- Floor of an indoor, floor-standing transformer case; 1,500 a year, one per unit.
- Datum: floor centre, x across, y to the front; heights from the ground.
- It lies on two channel rails, 489 mm long from front to rear. Their tops are 80 mm high and span x = ±316 to ±383.
- Four rubber pads at (±350, ±95) each bring 613 N and are held by M10 bolts.
- Anchors at (±340, ±200) are set from above; snap-in plugs then close the 30 mm openings.
- Earth lug: M10 bolts at (-296, 143) and (-296, 187). Earth studs: M8 at (340, ±150).
- Forks 35 mm thick, 560 mm over the pair, lift the 295 kg unit from front or rear. They must not touch the panels, which start 46 mm up.
- Cooling air needs 0.054 m²; no 12.5 mm probe may enter.
- Case flanges limit it to y = ±251.

Forks decide the edges. On a plain sheet 80 mm up, they would meet the panels first. So the front and rear edges fold down and then 30 mm inward, forming flat sills 43 mm above the ground. That is 8 mm above a resting fork and 3 mm below the panels. The folds are 494 mm apart inside, so the 489 mm rails slide in between them.

The pads stand directly over the rail flanges. Their load squeezes the sheet without bending it, and 1.52 mm DC01 steel is enough.

Air rises through 132 slots of 60 x 10 mm between the rails. At 578 mm² each they give 0.076 m², more than the 0.054 m² asked, and 10 mm stops the probe.

The 30 mm anchor openings let drill and socket pass. At 1,500 a year press dies don't pay, so the blank is turret punched and folded. Powder coat follows the welding, with earth faces masked.

CAD program (build123d, mm):

```python
"""Floor. z = 0 is the sheet's underside, 80 mm above the ground."""

from collections import namedtuple
from build123d import *

UP = (0, 0, 1)
BOTH = (1, -1)
SKIN, SKIN_R = 1.52, 2
CORNER_R = 2
CLEAR = {6: 7.5, 8: 9, 10: 11, 12: 13.5}  # hole for each thread
PANEL_Z = 46
VENT_L = 60
VENT_W = 10
RAIL_H = 80
ANCHOR_X = 340
ANCHOR_Y = 200
PLUG_D = 30
FLOOR_W = 750
FLOOR_D = 497
SILL_W, SILL_Z = 30, PANEL_Z - 3  # the floor's edges fold down into channels, which forks meet before the panels
INLET_PITCH, INLETS = (24, 70), (22, 6)
PAD_X = 350
STACK = 120
BOARD_T = 6  # board between the transformer's core and the clamps that stand on the pads
CLAMP_Y = STACK / 2 + BOARD_T
GAUGE = 29  # from a clamp's back to its holes for the pads' bolts
GAUGE_Y = CLAMP_Y + GAUGE
EARTH_X, EARTH_Y = 340, 150  # studs for the bonding jumper and the core strap, on one rail
EARTH_LUG_X = -296
EARTH_LUG_Y = 165
Lug = namedtuple("Lug", "width height length tang bore thread")
SMALL_LUG = Lug(22, 22, 20, 5, 12, 10)
Fold = namedtuple("Fold", "t r width line holes corner", defaults=((), CORNER_R))


def mirrored(x, y, z):
    return [(x, y, z), (-x, y, z)]


def corners(x, y, z):
    return mirrored(x, y, z) + mirrored(x, -y, z)


LIP_Y, LIP_Z = (FLOOR_D - SKIN) / 2, SILL_Z + SKIN / 2 - RAIL_H
SILL = [(LIP_Y, SKIN / 2), (LIP_Y, LIP_Z), (FLOOR_D / 2 - SILL_W, LIP_Z)]
FLOOR = Fold(SKIN, SKIN_R, FLOOR_W, [(-y, z) for y, z in SILL[::-1]] + SILL, [
    (CLEAR[10], UP, corners(PAD_X, GAUGE_Y, SKIN / 2) + [(EARTH_LUG_X, EARTH_LUG_Y + s * SMALL_LUG.width, SKIN / 2) for s in BOTH]),
    (CLEAR[8], UP, [(EARTH_X, s * EARTH_Y, SKIN / 2) for s in BOTH]),
    (PLUG_D, UP, corners(ANCHOR_X, ANCHOR_Y, SKIN / 2))], 0)


def folded(fold):
    with BuildPart() as piece:
        with BuildSketch(Plane.YZ):
            with BuildLine(mode=Mode.PRIVATE) as middle:
                FilletPolyline(*fold.line, radius=fold.r + fold.t / 2)
            for side in (Side.LEFT, Side.RIGHT):
                make_face(middle.wire().offset_2d(fold.t / 2, side=side).edges())
        extrude(amount=fold.width / 2, both=True)
        if fold.corner:
            tips = [Vector(s * fold.width / 2, *fold.line[i]) for s in BOTH for i in (0, -1)]
            fillet([piece.edges().sort_by_distance(tip)[0] for tip in tips], fold.corner)
        for d, axis, points in fold.holes:
            with Locations(*[Plane(p, z_dir=axis) for p in points]):
                Cylinder(d / 2, 2 * fold.t, mode=Mode.SUBTRACT)
    return piece.part


with BuildPart() as floor:
    add(folded(FLOOR))
    with BuildSketch():
        with GridLocations(*INLET_PITCH, *INLETS):
            SlotOverall(VENT_L, VENT_W, rotation=90)
    extrude(amount=SKIN, mode=Mode.SUBTRACT)

result = floor.part
```
